Between a motor's shaft and its surface magnets we need a body that carries torque and flux.

The shaft seat is ground to 50.08 diameter and 160 long, with a 58 collar at its rear end. The magnets have an inside diameter of 101 and cover the middle 150 mm; they want 0.05 mm of glue beneath them. At each end a ring with a 90 bore and a seat 5 long is pressed on and must stop against a shoulder.

Peak torque is 100 N m, reversing; speed reaches 4,500 rpm. Behind the magnets, 1.75 mWb passes from each pole to its neighbour. The rotor runs at about 110 C, and any imbalance has to be corrected later, so keep it round. 3,000 a year.

Torque, flux and roundness all point to a plain steel tube without a keyway. S355 hollow bar is magnetic and leaves little to remove. Bore and outside are turned in one chucking, so they run true to each other.

The bore is 50.00 on a 50.08 seat. That gives 0.08 × 206,000 × (1 − (50/101)²) / 100 = about 125 MPa of pressure. With a friction of 0.1 it holds over 7,000 N m. At the bore, that pressure and 206 MPa of hoop stress combine to about 290 MPa, inside S355's yield. Fitting takes 133 K of heating to cancel the interference, plus some for clearance.

The outside is turned to 100.86. The shrink fit swells it by 0.08 × 50 / 100.9 = 0.04, to 100.90, which leaves the glue its 0.05. Turned to 100.90, it would leave only 0.03. The wall of 25 mm carries the flux at under 0.5 T.

Each end steps down to 90.04 for 5 mm: a press seat for the ring, and the shoulder that stops it. These steps swell by 0.04 too, to 90.08, and press the ring with 0.08; turned to 90.08, they would press it with 0.12. Chamfers of 0.5 lead both fits in.

CAD program (build123d, mm):

```python
"""Rotor sleeve."""

import math
from build123d import *

LEAD_IN = 0.5
STACK_Z = 73
STACK_L = 150
MAGNET_BORE = 101
GLUE_GAP = 0.05
SLEEVE_STEP_D, SLEEVE_STEP = 90, 5
RING_FIT = 0.08
SLEEVE_SEAT_D = 50
SHRINK_SWELL = 0.04  # the shaft widens the outside by this, so it is turned smaller
STACK_END = STACK_Z + STACK_L
SLEEVE_Z, SLEEVE_END = STACK_Z - SLEEVE_STEP, STACK_END + SLEEVE_STEP
SLEEVE_D = MAGNET_BORE - 2 * GLUE_GAP - SHRINK_SWELL
RING_SEAT_D = SLEEVE_STEP_D + RING_FIT - SHRINK_SWELL


def outline(points, plane=Plane.XY):
    """A sketch through corners (x, y), or (x, y, radius) where they are rounded."""
    if sum(a[0] * b[1] - a[1] * b[0] for a, b in zip(points, points[1:] + points[:1])) < 0:
        points = points[::-1]
    corners, rounds = [Vector(*p[:2]) for p in points], []
    for k, corner in enumerate(corners):
        radius = points[k][2] if len(points[k]) > 2 else 0
        back, ahead = (corners[k - 1] - corner).normalized(), (corners[(k + 1) % len(corners)] - corner).normalized()
        half = math.radians(back.get_angle(ahead)) / 2
        leg = radius / math.tan(half)
        rounds.append([corner + back * leg, corner + (back + ahead).normalized() * (radius / math.sin(half) - radius), corner + ahead * leg] if radius else [corner])
    edges = []
    for this, following in zip(rounds, rounds[1:] + rounds[:1]):
        edges += [Edge.make_three_point_arc(*this)] if len(this) > 1 else []
        edges += [Edge.make_line(this[-1], following[0])]
    with BuildSketch(plane, mode=Mode.PRIVATE) as sketch:
        add(Face(Wire(edges)))
    return sketch.sketch


def turned(points, mode=Mode.ADD):
    """Revolves a section of (radius, z) corners about z."""
    revolve(outline(points, Plane.XZ), axis=Axis.Z, mode=mode)


def chamfered_bore(d, z0, z1):
    return [(d / 2 + LEAD_IN, z1), (d / 2, z1 - LEAD_IN), (d / 2, z0 + LEAD_IN), (d / 2 + LEAD_IN, z0)]


SLEEVE_L = SLEEVE_END - SLEEVE_Z
SLEEVE_END_PROFILE = [(RING_SEAT_D / 2 - LEAD_IN, 0), (RING_SEAT_D / 2, LEAD_IN), (RING_SEAT_D / 2, SLEEVE_STEP), (SLEEVE_D / 2, SLEEVE_STEP)]

with BuildPart() as sleeve:
    turned([*SLEEVE_END_PROFILE, *[(r, SLEEVE_L - z) for r, z in SLEEVE_END_PROFILE[::-1]], *chamfered_bore(SLEEVE_SEAT_D, 0, SLEEVE_L)])

result = sleeve.part
```
